- The fixed plate that a brake's friction disc is pressed against.
- Three M3 screws hold it down on posts 5.5 mm across, 21 mm from the axis, at 30°, 150° and 270°.
- The disc rubs on it between 29.5 and 35.5 mm in diameter. A boss on the disc, 26 mm across, turns inside the plate.
- Springs press with 140 N; half the brake's 1.6 N m comes through this face.
- The housing round it has a 48 mm bore.
- The brake's air gap is only 0.2 mm and is measured from this plate.
- 20,000 a year, in dry indoor air.

Flatness matters most here, because any bow comes straight off the 0.2 mm gap. The plate is blanked from mild steel in a compound die, then ground flat to 2.6 mm. Nickel plating keeps rust off the rubbing face.

The bore lies between two neighbours. At 28 mm it leaves 1 mm round the disc's boss, and its edge is 0.75 mm inside the rubbing band, so the whole band is backed by steel.

Three 3.4 mm holes, drilled 21 mm from the axis, take the screws. Each carries 140 / 3 = 47 N from the springs. The posts stand just outside the band, 0.5 mm clear of the disc.

The outside is 47.2 mm, 0.4 mm clear of the housing all round.

CAD program (FreeCAD, mm):

```python
"""Pressure plate."""

from math import cos, radians, sin
import FreeCAD as App
import Part
from FreeCAD import Vector

M3_CLEAR = 3.4
BRAKE_R = 21
PLATES_D = 47.2
PRESSURE_T = 2.6
PRESSURE_BORE = 28
SPACERS = 3
SPACER_ANGLE = 30


def polar(radius, angle):
    return radius * cos(radians(angle)), radius * sin(radians(angle))


SPACER_SPOTS = [polar(BRAKE_R, SPACER_ANGLE + k * 360 / SPACERS) for k in range(SPACERS)]

plate = Part.makeCylinder(PLATES_D / 2, PRESSURE_T)
plate = plate.cut(Part.makeCylinder(PRESSURE_BORE / 2, PRESSURE_T + 2, Vector(0, 0, -1)))
for x, y in SPACER_SPOTS:
    plate = plate.cut(Part.makeCylinder(M3_CLEAR / 2, PRESSURE_T + 2, Vector(x, y, -1)))

result = plate
Part.show(result)
```
